Driving a rubber track of 72 mm pitch, this wheel engages metal cores whose inner faces lie 8.3 mm inside the track's pitch line, between guide horns that stand 23 mm apart and reach 33.3 mm inside that line. It mounts on a drive drum with a 150 mm pilot, twelve M8 screws on a 164 mm circle and a flange of 177 mm diameter, which the horns must not touch; the track should stay as low as possible. Torque is 1,150 N m, 1,350 at the peak, at 40 rpm, in sand and mud; the yearly need is 600.

Tooth count comes first. Ten teeth give a pitch radius of 114.6 mm, and the horns would reach in to 81 mm, inside the flange's 88.5 mm. Eleven give 126 mm and leave 4 mm of clearance, so eleven is the smallest wheel that works.

Strength is no issue: the full peak pull of 10.7 kN at the tip of one tooth, 17 mm high and about 39 mm wide at its foot, bends it with some 40 MPa. Sand decides instead. I choose wear plate of 450 HB, hard as delivered, so the laser-cut teeth need no heat treatment.

At 19.05 mm the plate leaves 2 mm to the horns at each side. The roots lie at 117.7 mm radius, where the cores' faces rest; all corners are rounded by 8 mm, which leaves about 21 mm of flat in each root. The bore is finished to fit the pilot, and the screw holes are 9 mm.

CAD program (build123d, mm):

```python
"""Sprocket. A root lies on +x."""

import math
from build123d import *

T19 = 19.05
M8_CLEAR = 9
PITCH = 72
TEETH = 11
PITCH_R = round(TEETH * PITCH / (2 * math.pi))
CARCASS_IN = -8.3
DRUM_D = 150
SPROCKET_PCD = 164
SPROCKET_SCREWS = 12
SPROCKET_ROOT_R, SPROCKET_TIP_R, ROOT_HALF, TIP_HALF = PITCH_R + CARCASS_IN, 135, 14, 10  # tooth form


def polar(r, degrees):
    return r * math.cos(math.radians(degrees)), r * math.sin(math.radians(degrees))


SPROCKET_HOLES = [polar(SPROCKET_PCD / 2, k * 360 / SPROCKET_SCREWS) for k in range(SPROCKET_SCREWS)]

step, corners = 360 / TEETH, []
for k in range(TEETH):
    for turn, r, across in ((0, SPROCKET_ROOT_R, -ROOT_HALF), (0, SPROCKET_ROOT_R, ROOT_HALF), (step / 2, SPROCKET_TIP_R, -TIP_HALF), (step / 2, SPROCKET_TIP_R, TIP_HALF)):
        corners.append(Vector(r, across).rotate(Axis.Z, k * step + turn))
with BuildPart() as sprocket:
    with BuildSketch() as face:
        Polygon(*corners, align=None)
        fillet(face.vertices(), 8)
    extrude(amount=T19)
    Hole(DRUM_D / 2)  # H8 on the drum's pilot
    with Locations(*SPROCKET_HOLES):
        Hole(M8_CLEAR / 2)
    chamfer(sprocket.edges().filter_by(GeomType.CIRCLE).filter_by(lambda e: abs(e.radius - DRUM_D / 2) < 0.01).sort_by(Axis.Z)[-1], 1)

result = sprocket.part
```
